- Carries one of the two pivots on which a mower's lift frame swings, and stands on the outside of the machine's frame.
- Datum: the outer face of the frame side, a 6 mm steel plate with a 40.2 mm hole on the pivot's axis.
- A 10 mm reinforcing plate with a 64.4 mm hole lies on that face round the part.
- The pivot pin measures 29.92 mm and can be cut to any length. An M16 bolt runs through it and must hold it without pinching the arm.
- The arm's bush turns on the pin. Its flange starts 28.6 mm out from the datum, and the arm's middle lies 42.6 mm out.
- Load: up to 18 kN across the pin, half the lift ram's 35 kN, and less when the ram pulls.
- Mud and rain; 400 a year.

The load hangs 42.6 mm off a thin plate, so the part must be stout at its root: 18 kN x 42.6 mm is 0.77 kN m, and on a 64 mm round that is only about 30 MPa. I turn it from S355, which welds well to the frame. A 40 mm spigot, 6 long, centres it in the plate's hole, and the 64 mm body fills the reinforcing plate, so both can be welded to it.

The body ends 28 mm out, which leaves 0.6 to the bush. A recess of 30 mm bore, 12 deep, takes the pin's end in shear. The M16 thread runs on behind it. The pin bottoms in the recess, so the bolt clamps pin to boss and the arm stays free. The mouth of the recess is chamfered to lead the pin in. Powder coat protects the outside, with recess and thread masked.

The part in FreeCAD (millimetres):

```python
"""Pivot boss."""

import FreeCAD as App
import Part
from FreeCAD import Vector

FRAME_T = 6
PIVOT_D = 30
PIVOT_BOSS = 28


profile = [(8, -FRAME_T), (19.5, -FRAME_T), (20, 0.5 - FRAME_T), (20, 0), (32, 0), (32, PIVOT_BOSS - 1), (31, PIVOT_BOSS),
           (PIVOT_D / 2 + 0.5, PIVOT_BOSS), (PIVOT_D / 2, PIVOT_BOSS - 0.5), (PIVOT_D / 2, PIVOT_BOSS - 12), (8, PIVOT_BOSS - 12)]

points = [Vector(x, 0, z) for x, z in profile]
face = Part.Face(Part.makePolygon(points + points[:1]))
piece = face.revolve(Vector(0, 0, 0), Vector(0, 0, 1), 360)

result = piece
Part.show(result)
```
